An 1,800 kg survey boat noses into its ship's cradle at up to 1 m/s and needs a bow that takes the knock and still parts the waves. The part sits on a flat upright plate whose outline is 858 mm tall and 147 mm wide at its widest, 817 mm above the lowest point; its surface must run on smoothly from that outline. It may reach 700 mm ahead of the plate. Sea water, sun and repeated bumps are its life, and a damaged one is replaced together with its plate. Ten a year.

The knock carries 1,800 x 1² / 2 = 900 J. Stopped over 100 mm, that is a mean force of 9 kN, so the nose must be thick and must give. I mould it in one piece from self-skinning polyurethane foam: the core crushes, and the skin keeps water out. How far it crushes has to be tested.

It is 600 long. The stem slopes the reverse way: the tip, only 12 wide and 26 tall, lies low, and the top climbs aft until the section is 858 tall. The bow therefore cuts through a wave and doesn't ride up on it. Behind the tip the sections widen steadily to 147 at the back.

That back has the plate's own outline, 858 x 147.4, so the surface runs on without a step. A back of 854 x 144 would leave the plate's edge standing proud by 1.7 on each side and by 4 at the top.

Every section narrows from its widest line to top and bottom, so a two-part mould split on the centre plane opens without undercuts. The back is flat and is glued all over to the plate. There are no inserts, so nothing hard lies in the crush zone.

The part in build123d (millimetres):

```python
"""Nose cap. A bumper of skinned polyurethane foam.

x runs aft from the tip to the plate's face at 600, y to starboard, z up; the plate's lowest point is at z = 1553.
"""

import math
from bisect import bisect
from build123d import *

HULL_LINES = [
    (560, 66, 1553, 2393, 0.80, 0.09),
    (1000, 133, 1551, 2538, 0.70, 0.16),
    (1500, 203, 1550, 2634, 0.63, 0.25),
    (2500, 315, 1551, 2724, 0.58, 0.38),
    (3730, 392, 1564, 2782, 0.58, 0.42),
    (5000, 410, 1642, 2792, 0.66, 0.34),
    (6000, 385, 1735, 2754, 0.74, 0.26),
    (7000, 320, 1840, 2606, 0.80, 0.20),
    (7760, 249, 1920, 2421, 0.82, 0.18),
]
HULL_FLARE = 2.5
DECK_SHAPE = (0.72, 0.30, 9)  # flatness of the crown, height of the shoulder, tumblehome
NOSE_SEAM = 600
NOSE_LINES = [(0, 6, 1588, 1604, 1614), (25, 11, 1570, 1655, 1672), (150, 23, 1560, 1915, 1945), (290, 37, 1556, 2198, 2232), (400, 49, 1555, 2282, 2320), (600, 73.7, 1553, 2370, 2411)]  # the last row is the plate's outline
NOSE_STATIONS = range(0, NOSE_SEAM + 1, 25)


def fair(rows):
    """The batten through rows of (x, sizes ...): a function that gives the sizes at any x."""
    xs, n = [r[0] for r in rows], len(rows)
    steps = [b - a for a, b in zip(xs, xs[1:])]
    columns = []
    for ys in list(zip(*rows))[1:]:
        pivot, load, bend = [1.0] * n, [0.0] * n, [0.0] * n
        for i in range(1, n - 1):
            share = steps[i - 1] / pivot[i - 1] if i > 1 else 0
            pivot[i] = 2 * (steps[i - 1] + steps[i]) - share * steps[i - 1]
            load[i] = 6 * ((ys[i + 1] - ys[i]) / steps[i] - (ys[i] - ys[i - 1]) / steps[i - 1]) - share * load[i - 1]
        for i in range(n - 2, 0, -1):
            bend[i] = (load[i] - steps[i] * bend[i + 1]) / pivot[i]
        columns.append((ys, bend))

    def sizes(x):
        i = min(max(bisect(xs, x) - 1, 0), n - 2)
        b = (x - xs[i]) / steps[i]
        a = 1 - b
        return [a * ys[i] + b * ys[i + 1] + ((a**3 - a) * m[i] + (b**3 - b) * m[i + 1]) * steps[i] ** 2 / 6 for ys, m in columns]

    return sizes


def quarter_poles(x, half, joint, apex, flat, full, lean):
    """The Bezier poles of a starboard quarter section, from the centre line at height apex to the joint, half out."""
    rise = joint - apex
    shoulder = half - math.tan(math.radians(lean)) * (1 - full) * min(abs(rise), 4 * half)
    return [(x, 0, apex), (x, flat * half, apex), (x, shoulder, apex + full * rise), (x, half, joint)]


def port(point):
    return Vector(point.X, -point.Y, point.Z)


hull_lines = fair(HULL_LINES)
nose_lines = fair(NOSE_LINES)


def nose_section(x):
    half, keel, joint, crown = nose_lines(x)
    edges = []
    for apex, shape in ((crown, DECK_SHAPE), (keel, (*hull_lines(NOSE_SEAM)[3:], HULL_FLARE))):
        poles = [Vector(p) for p in quarter_poles(x, half, joint, apex, *shape)]
        edges += [Edge.make_bezier(*poles), Edge.make_bezier(*map(port, poles))]
    return Wire(edges)


with BuildPart() as cap:
    add(Solid.make_loft([nose_section(x) for x in NOSE_STATIONS]))

result = cap.part
```
